We need the short piece between a compass's right knee and its removable lead holder, 300,000 a year. Datum: the knee axis, leg straight down.

- Above: a tongue 2.5 mm thick, 3.8 mm radius. The leg's shoulder, 4.4 mm up, must stop the knee when straight; it folds inward at least 30°.
- Knee joint: a sleeve 2.96 mm in diameter and 4.5 mm long, with a hexagon 4.5 mm across flats and 1 mm thick behind. In front, a 5 mm disc spring and screw squeeze with about 200 N.
- Below: a 3.5 mm shank, 10 mm long, enters on the centreline. The holder butts at 15.6 mm, 7.8 wide and 7.2 mm thick.
- 10 mm down: a clamp bolt enters from the inner side. Its head is 5.2 mm in diameter and 5.3 mm long, with flats 4.2 mm apart; its M2.5 stem points outward to a washer 4.6 mm from the centreline.

Misuse: 20 N outward or 10 N sideways, 34 mm down.

Misuse turns the knee outward with 20 × 34 = 680 N mm, which the stop must take. The socket is moulded in PA6-GF30, stiff enough for this and able to form fork, bore and bolt seat with side cores.

The fork is 2.6 mm wide for the tongue. Its outer top corner is square and meets the leg's shoulder; the inner one is rounded to 4.15 mm, so the knee folds inward. The cheeks' seats are 4.9 mm apart, 0.4 mm more than the sleeve's length, so the screw squeezes the fork and not the sleeve. A hexagonal pocket behind keeps the sleeve from turning.

The shank's bore is 3.6 mm in diameter and 10.4 mm deep, which leaves 1.2 mm below the fork's floor. Flats in the bolt's seat keep the eye in line with the bore. A pad 0.7 mm high carries the washer, and three low ribs run down the front.

CAD program (FreeCAD, mm):

```python
"""Socket."""

import math

import FreeCAD as App
import Part
from FreeCAD import Vector

DRAFT = 1.5
SLIDE_DRAFT = 0.6
REACH = 40  # length of the side cores
BORE_PLAY = 0.1
EDGE_R = 0.5
LEG_W = 7.8
TONGUE_T = 2.5
KNEE_R, KNEE_RECESS_D, SEAM_AT, SOCKET_BOLT_AT, PAD_H, PAD_L = 4.4, 5.6, 15.6, 10, 0.7, 8.2
RIB_R, RIB_H, RIB_PITCH, SHORT_RIBS = 0.7, 0.4, 1.6, (4.4, 14.1)
LOWER_T = 7.2
KNEE_SEAT = 2.45
FORK_FLOOR = 4
KNEE_GAP, KNEE_STOP_FROM = 0.25, 2  # under the shoulder, and where the stop begins
SHANK_D = 3.5
SHANK_BORE_L = 10.4
JOINT_BORE = 3
SLEEVE_PLAY = 0.04
SLEEVE_AF = 4.5
BOLT_D = 2.5
SHANK_EYE_D = 5.2
EYE_RIM = 0.9
EYE_FLAT = 0.5
DRAW = 0.3
SLEEVE_D = JOINT_BORE - SLEEVE_PLAY
SOCKET_FACE = LEG_W / 2 + PAD_H


def screw_seats(seat, recess_d):
    """Push fit for a sleeve nut along y, with a recess for the screw in front and a pocket for the hexagon behind."""
    sleeve = Part.makeCylinder(SLEEVE_D / 2, 2 * seat, Vector(0, -seat, 0), Vector(0, 1, 0))
    recess_r = recess_d / 2
    recess = Part.makeCone(
        recess_r, recess_r + 3 * math.tan(math.radians(DRAFT)), 3, Vector(0, -seat, 0), Vector(0, -1, 0)
    )
    corner_r = (SLEEVE_AF / 2 + BORE_PLAY) / math.cos(math.pi / 6)
    corners = [
        Vector(corner_r * math.cos(k * math.pi / 3), seat, corner_r * math.sin(k * math.pi / 3)) for k in range(6)
    ]
    pocket = Part.Face(Part.makePolygon(corners + corners[:1])).extrude(Vector(0, 3, 0))
    return sleeve.fuse([recess, pocket])


def leg_outline(depth):
    """Outline of the lower leg at a depth in front of its middle plane, drawn in by the draft."""
    inset = depth * math.tan(math.radians(SLIDE_DRAFT))
    side = LEG_W / 2 - inset
    knee_r = KNEE_R - KNEE_GAP - inset
    q = knee_r * math.sqrt(0.5)
    shoulder = Vector(-side, -depth, math.sqrt(knee_r**2 - side**2))
    top = Vector(0, -depth, knee_r)
    knee = Part.Arc(shoulder, Vector(-q, -depth, q), top).toShape()
    rest = Part.makePolygon([
        top,
        Vector(KNEE_STOP_FROM, -depth, KNEE_R - inset),
        Vector(side, -depth, KNEE_R - inset),
        Vector(side, -depth, -SEAM_AT + inset),
        Vector(-side, -depth, -SEAM_AT + inset),
        shoulder,
    ])
    return Part.Wire([knee] + rest.Edges)


# Front half of the leg with its pad, then both halves
half = Part.makeLoft([leg_outline(0), leg_outline(LOWER_T / 2)], True)
front = min(half.Faces, key=lambda face: face.CenterOfMass.y)
half = half.makeFillet(EDGE_R, [edge for edge in front.Edges if edge.CenterOfMass.z > -SEAM_AT + 1])
pad_t = LOWER_T / 2 - EDGE_R - 0.1
inset = pad_t * math.tan(math.radians(SLIDE_DRAFT))
x0, x1 = SOCKET_FACE - 2 * PAD_H, SOCKET_FACE
z0, z1 = -SOCKET_BOLT_AT - PAD_L / 2, -SOCKET_BOLT_AT + PAD_L / 2
pad = Part.makeWedge(
    x0 + inset, -pad_t, z0 + inset, z0, x0,
    x1 - inset, 0, z1 - inset, z1, x1,
)
half = half.fuse(pad)
socket = half.fuse(half.mirror(Vector(0, 0, 0), Vector(0, 1, 0)))

# Ribs with round ends
start, end = SHORT_RIBS
h = (end - start) / 2 - RIB_R
rib_y = RIB_R - RIB_H - LOWER_T / 2
rib_z = -(start + end) / 2
low = Vector(0, rib_y, rib_z - h)
high = Vector(0, rib_y, rib_z + h)
up = Vector(0, 0, 1)
rib = Part.makeCylinder(RIB_R, 2 * h, low, up).fuse([
    Part.makeSphere(RIB_R, low, up, -90, 0, 360),
    Part.makeSphere(RIB_R, high, up, 0, 90, 360),
])
rib = rib.removeSplitter()
socket = socket.fuse([rib.translated(Vector(k * RIB_PITCH, 0, 0)) for k in (-1, 0, 1)])

# Room for the tongue
slot_w = TONGUE_T + BORE_PLAY
fork_slot = Part.makeBox(2 * LEG_W, slot_w, REACH, Vector(-LEG_W, -slot_w / 2, -FORK_FLOOR))

# Bore up z from its mouth for what is held, and the keyed seat of the clamp bolt that crosses it along x
bore = Part.makeCylinder(
    (SHANK_D + BORE_PLAY) / 2,
    REACH,
    Vector(-BORE_PLAY / 2, 0, SHANK_BORE_L - SEAM_AT),
    Vector(0, 0, -1),
)
seat_at = Vector(SHANK_D / 2 + EYE_RIM + DRAW, 0, -SOCKET_BOLT_AT)
key_h = SHANK_EYE_D - 2 * EYE_FLAT + BORE_PLAY
key = Part.makeBox(REACH, 2 * SHANK_EYE_D, key_h, seat_at - Vector(REACH, SHANK_EYE_D, key_h / 2))
bolt = Part.makeCylinder(BOLT_D / 2 + BORE_PLAY, LEG_W / 2, seat_at, Vector(1, 0, 0))
bolt_seat = (
    Part.makeCylinder((SHANK_EYE_D + BORE_PLAY) / 2, REACH, seat_at, Vector(-1, 0, 0))
    .common(key)
    .fuse(bolt)
)

result = (
    socket.cut(fork_slot)
    .cut(screw_seats(KNEE_SEAT, KNEE_RECESS_D))
    .cut(bore)
    .cut(bolt_seat)
    .removeSplitter()
)
Part.show(result)
```
